A gripper turns endlessly on a crossed roller bearing at the front of a robot's hand. Dirt and wash water must stay out of that bearing.

All distances are from the hand's front face, along the roll axis:
- The bearing's fixed outer ring is 95 mm across and stands 13 mm proud. It is already screwed down and must not be squeezed.
- The turning flange is 63 mm across from 15 to 37 mm; the gripper's wider parts begin beyond that.
- A rotary seal, 63 × 80 × 9 mm, runs on this flange and must be concentric with it.
- The face has four M4 threads on a 104 mm circle, at 45° to the upright.

No outside load acts, apart from knocks. Required: 5 a year.

The seal has to be concentric with the bearing, so the cover centres on the bearing itself. Its 95.1 mm bore fits over the outer ring with 0.05 mm a side, and the screws only hold it down. The bore is 13.5 mm deep over a ring 13 mm high. The 0.5 mm gap keeps the cover from pressing on the ring. The whole rear face lies on liquid gasket and the screws go in with sealant, since a dry joint would let wash water in under the flange.

Ahead of it an 80 mm bore takes the seal, flush with the front at 24 mm. The gripper's parts start at 37 mm, so 13 mm stay free.

The flange is 112 mm across, which just covers the heads of the M4 screws on their 104 mm circle. In front it steps down to a 90 mm nose, leaving 5 mm of wall round the seal and room for those heads.

Being round throughout, it is turned from both ends in 6061-T6, drilled and painted. The bores and the rear face are masked and stay bare: a coat of paint would use up the 0.05 mm round the ring.

CAD program (CadQuery, mm):

```python
"""Roll cover. Shuts the roll bearing in, and is centred on it; its seal runs on the roll flange.
z is the roll axis and points away from the hand, whose front face lies at z = 95."""

import cadquery as cq

CLEAR = {3: 3.4, 4: 4.5, 5: 5.5, 6: 6.6, 8: 9, 10: 11, 12: 13.5}  # ISO 273, medium
LEAD_IN = 0.5

RING_RECESS = 2
RING_D, RING_WIDTH = 95, 15  # RU66
HAND_FRONT = 95
COVER_D, COVER_FACE = 112, 112
NOSE_D, COVER_END = 90, 119
SEAL_D = 80
SCREW_CIRCLE = 104

ROLL_SEAT = HAND_FRONT - RING_RECESS
seat_depth = ROLL_SEAT + RING_WIDTH + 0.5 - HAND_FRONT

# Flange and nose
cover = (
    cq.Workplane("XY", origin=(0, 0, HAND_FRONT))
    .circle(COVER_D / 2)
    .extrude(COVER_FACE - HAND_FRONT)
    .edges("%CIRCLE")
    .chamfer(LEAD_IN)
    .faces(">Z")
    .workplane()
    .circle(NOSE_D / 2)
    .extrude(COVER_END - COVER_FACE)
    .edges(">Z")
    .chamfer(LEAD_IN)
)

# Bearing ring seat
cover = (
    cover.faces("<Z")
    .workplane()
    .hole(RING_D + 0.1, seat_depth)
    .faces("<Z")
    .edges(cq.selectors.RadiusNthSelector(0))
    .chamfer(LEAD_IN)
)

# Seal bore
cover = (
    cover.faces(">Z")
    .workplane()
    .hole(SEAL_D)
    .edges(cq.selectors.RadiusNthSelector(0))
    .chamfer(LEAD_IN)
)

# Screw holes
cover = (
    cover.faces("<Z")
    .workplane()
    .polarArray(SCREW_CIRCLE / 2, 45, 360, 4)
    .hole(CLEAR[4])
)

result = cover
```
